A camera crane keeps its head level with a long rod, whose rear eye swings on a fixed 14 mm ground pin between two plates. The plates are 124 mm apart and the eye, 12 mm thick, must stay midway between them. One of these parts fills the gap on each side of the eye. The eye turns through about 75° on a needle bearing, 20 mm outside and flush with its faces, and must never be pinched. The rod pulls square to the pin, so only light side forces arise. The place is open to studio air and in view. Make 120 a year.

Each gap is (124 - 12) / 2 = 56 mm. The spacer is 55.8 mm long, so the pair leaves the eye 0.4 mm of side play in all. It stays central to the eye of a viewer, yet cannot bind if the plates are drawn in slightly.

The 14.5 mm bore slips over the ground pin without scratching the surface that the needles run on. The outside is 20 mm, the same as the bearing, which leaves a 2.75 mm wall.

With only light side forces, aluminium is enough. Bright 6061 bar of the right diameter is drilled and parted off, so the outside needs no turning. The outer edges have a 0.4 mm chamfer, and the part is anodised black because it shows.

CAD program (build123d, mm):

```python
"""Root spacer."""

from build123d import *

CHEEK_Y = 62
EYE_T = 12
ANCHOR_SPACER_BORE = 14.5


def section(*points):
    """The half section of a turned piece from (diameter, z) corners; a third number chamfers that corner."""
    spots, outline = [Vector(p[0] / 2, 0, p[1]) for p in points], []
    for k, (p, spot) in enumerate(zip(points, spots)):
        beside = (spots[k - 1], spots[(k + 1) % len(spots)])
        outline += [spot + (other - spot).normalized() * p[2] for other in beside] if len(p) > 2 else [spot]
    return Face(Wire.make_polygon(outline))


d = 20
bore = ANCHOR_SPACER_BORE
length = CHEEK_Y - EYE_T / 2 - 0.2

with BuildPart() as p:
    revolve(section((bore, 0), (d, 0, 0.4), (d, length, 0.4), (bore, length)), Axis.Z)

result = p.part
```
